Motors leave us with a ground shaft end and a fitted key, and both get knocked in transit. I'd like a cover that stays on by itself in the box and comes off by hand, without tools, at the customer's.

With z = 0 at the motor's flange face, the shaft is 19 across and ends at z = 40. The key is 6 wide, its top is 12 from the axis, and it runs from z = 5 to 35. Round the foot of the shaft is a steel sleeve, 25 across, flush with the flange face. Beyond it is a recess out to 47.5, whose rim stands 3 proud of the flange face. The cover is thrown away after one use, and we ship 3,000 a year.

A soft cover can grip the shaft without marking it, so this is a TPE moulding. The bore is 18.6, or 0.4 under the shaft, and that stretch alone keeps it on.

The wall is about 1.4 near the top and 1.7 at the foot, from the draft that lets it leave the mould. Inside it is 43.6 deep, so the shaft's end has 3.6 mm of air before a knock reaches it.

A bulge makes room for the key: at the foot it is 7 wide inside and reaches 12.6 from the axis, and its draft narrows it slightly toward the top. It ends above the key's end, and its edges are blended into the round part.

At the foot a brim, 31.5 across and 2 thick, covers the sleeve's end face. It lies 1 mm below the recess's rim with 8 mm free all round, so it gives a fingernail an edge to lift; the fingers pull on the round part above. The mould parts under the brim.

The model, in CadQuery:

```python
"""Shaft cap."""

import math
import cadquery as cq

END_D = 19
KEY_W = 6
KEYWAY_DEPTH = 3.5
CAP_D, CAP_H, CAP_WALL, CAP_CROWN, CAP_GRIP = 21.8, 45, 1.4, 5, 0.4
BRIM_D, BRIM_T, BULGE_H, CAP_BLEND, BULGE_BLEND = 31.5, 2, 40.5, 1.2, 0.8
DIMPLE_D, DIMPLE_DEPTH = 5, 0.2


def tan(degrees):
    return math.tan(math.radians(degrees))


key_top, bore = END_D / 2 - KEYWAY_DEPTH + KEY_W, (END_D - CAP_GRIP) / 2
cap_r, cap_lean = CAP_D / 2 + 0.15, 0.5


def thimble(r, h, crown, lean):
    return (
        cq.Workplane("XZ")
        .polyline([(0, 0), (r, 0), (r - h * tan(lean), h), (0, h)])
        .close()
        .revolve(360, (0, 0), (0, 1))
        .rotate((0, 0, 0), (0, 0, 1), 180)
        .edges(">Z")
        .fillet(crown)
    )


def bulge(reach, width, h, corner):
    return (
        cq.Workplane("XY")
        .center(reach / 2, 0)
        .rect(reach, width)
        .extrude(h, taper=0.5)
        .edges()
        .filter(lambda e: e.Center().z > 0.1 and e.Center().x > 1)
        .fillet(corner)
    )


def is_bulge_root(edge):
    """True for the edges where the bulge grows out of the thimble."""
    m = edge.positionAt(0.5)
    return m.x > 9 and m.z > 1 and math.hypot(m.x, m.y) < cap_r - m.z * tan(cap_lean) + 0.02


body = (
    thimble(cap_r, CAP_H, CAP_CROWN, cap_lean)
    .union(bulge(key_top + 0.5 + CAP_WALL, KEY_W + 0.9 + 2 * CAP_WALL, BULGE_H, 2.6))
    .edges()
    .filter(is_bulge_root)
    .fillet(BULGE_BLEND)
)

brim_round = BRIM_T - 0.4
brim = (
    cq.Workplane("XZ")
    .lineTo(BRIM_D / 2, 0)
    .lineTo(BRIM_D / 2, BRIM_T - brim_round)
    .tangentArcPoint((-brim_round, brim_round))
    .lineTo(0, BRIM_T)
    .close()
    .revolve(360, (0, 0), (0, 1))
)
body = body.union(brim)
brim_top = body.faces("|Z").faces("<Z[1]").val()
body = body.newObject(brim_top.innerWires()[0].Edges()).fillet(CAP_BLEND)

dimple = cq.Solid.makeCone(
    DIMPLE_D / 2 - 1, DIMPLE_D / 2, DIMPLE_DEPTH, pnt=cq.Vector(0, 0, CAP_H - DIMPLE_DEPTH)
)

result = (
    body.cut(cq.Workplane(obj=dimple))
    .cut(thimble(bore, CAP_H - CAP_WALL, CAP_CROWN - CAP_WALL - 1, 0))
    .cut(bulge(key_top + 0.6, KEY_W + 1, BULGE_H - CAP_WALL, 1))
)
```
